A small gearmotor works inside a hull that floods. It sits in a cup-shaped case, and this part closes the case's open end. Distances run along the motor's axis from its mounting face.

- Motor: 24.4 mm in diameter at the rear, ends at 52 mm, and must not slide back.
- Case: rim at 57 mm. Inside it a bore of 27.6 mm, from 54.8 to 56.7 mm, holds an O-ring of 25 × 1.5 mm.
- The case has two ears, with holes 23 mm either side of the axis. Screws of 2.9 × 13 mm come through hull and ear, together 4.9 mm, from the motor's side. They must hold hull, case and this part together.
- A 4 mm cable leaves on the axis through a ribbed rubber plug, 6.5 mm across and 6 mm long. A pull on the cable must not draw it out.
- The hull's cover is 80 mm from the datum.
- IP68 in pool water; 50,000 a year.

Everything here seals on round faces, which one injection mould makes true to each other. ASA stands the pool water.

A ring 25.2 mm across enters the case. Against the 27.6 mm bore it leaves about 1.2 mm for the 1.5 mm O-ring, a squeeze of 19 %. The ring runs on to 52.1 mm, so the motor has 0.1 mm of play and no way back.

The flange is 2.5 mm thick, with an ear over each ear of the case. Behind these stand bosses with 2.4 mm pilots 9 mm deep. The screws have 8.1 mm left after hull and ear, so they bite well and don't bottom, and the same two hold all three parts.

On the axis a short tower takes the cable's plug in a 6.5 mm seat. Its outer end closes to 4.3 mm, leaving a lip 1.5 mm thick. A pull on the cable seats the plug against that lip. The bosses reach 67 mm, 13 mm short of the hull's cover.

The model, in FreeCAD:

```python
"""Motor cap."""

import math
import FreeCAD as App
import Part
from FreeCAD import Vector

DRAFT, SEAT_DRAFT = 0.7, 0.55
PILOT = 2.4
BOSS = 6.4
MOTOR_L = 52
CASE_L = 57
CASE_EAR = 23
CASE_EAR_T = 2.5
MOTOR_CABLE, SEAL_SEAT, SEAL_L = 4, 6.5, 6


def tan(degrees):
    return math.tan(math.radians(degrees))


def outline(corners, x):
    """A closed wire at x through corners (y, z, radius)."""
    points = [Vector(x, y, z) for y, z, radius in corners]
    runs = []
    for k, here in enumerate(points):
        radius = corners[k][2]
        into = (here - points[k - 1]).normalize()
        out = (points[(k + 1) % len(points)] - here).normalize()
        turn = into.getAngle(out)
        leg = radius * math.tan(turn / 2)
        middle = here + (out - into).normalize() * (radius / math.cos(turn / 2) - radius)
        runs.append([here - into * leg, middle, here + out * leg])
    edges = []
    for run, following in zip(runs, runs[1:] + runs[:1]):
        edges.append(Part.Arc(*run).toShape())
        edges.append(Part.LineSegment(run[-1], following[0]).toShape())
    return Part.Wire(edges)


def post(y, z, d, start, end, draft=0.0):
    """A round post along x of diameter d at its start; draft narrows it toward its end."""
    base, way, length = Vector(start, y, z), Vector(end - start, 0, 0), abs(end - start)
    if draft:
        return Part.makeCone(d / 2, d / 2 - length * tan(draft), length, base, way)
    return Part.makeCylinder(d / 2, length, base, way)


def boss(y, z, face, root):
    return post(y, z, BOSS, face, root, -DRAFT)


def pilot(y, z, face, end):
    """The hole in a boss for a thread-forming screw, with its lead-in."""
    way = math.copysign(1, end - face)
    return post(y, z, PILOT, face, end, SEAT_DRAFT).fuse(post(y, z, PILOT + 0.7, face - way * 0.1, face + way * 0.45, 45))


def turned(profile):
    """A round piece from its half section (radius, place along the x axis)."""
    points = [Vector(x, radius, 0) for radius, x in profile]
    face = Part.Face(Part.makePolygon(points + points[:1]))
    return face.revolve(Vector(0, 0, 0), Vector(1, 0, 0), 360)


def ear_plate(start, end):
    corners = [(CASE_EAR + 4.5, -4.5, 4), (CASE_EAR + 4.5, 4.5, 4), (0, 18.5, 15), (-CASE_EAR - 4.5, 4.5, 4), (-CASE_EAR - 4.5, -4.5, 4), (0, -18.5, 15)]
    return Part.Face(outline(corners, start)).extrude(Vector(end - start, 0, 0))


cap = ear_plate(CASE_L, CASE_L + CASE_EAR_T)
cap = cap.fuse(turned([(10.8, CASE_L), (10.9, MOTOR_L + 0.1), (12.1, MOTOR_L + 0.1), (12.55, MOTOR_L + 1), (12.6, CASE_L)]))
cap = cap.multiFuse([boss(way * CASE_EAR, 0, CASE_L + 10, CASE_L + 1) for way in (1, -1)] + [post(0, 0, SEAL_SEAT + 4, CASE_L + 1, CASE_L + SEAL_L + 1.5, 1)]).removeSplitter()
for hole in [pilot(way * CASE_EAR, 0, CASE_L, CASE_L + 9) for way in (1, -1)] + [post(0, 0, MOTOR_CABLE + 0.3, CASE_L, CASE_L + SEAL_L + 2)]:
    cap = cap.cut(hole)
cap = cap.cut(post(0, 0, SEAL_SEAT, CASE_L + SEAL_L, CASE_L - 1, -SEAT_DRAFT))

result = cap.removeSplitter()
Part.show(result)
```
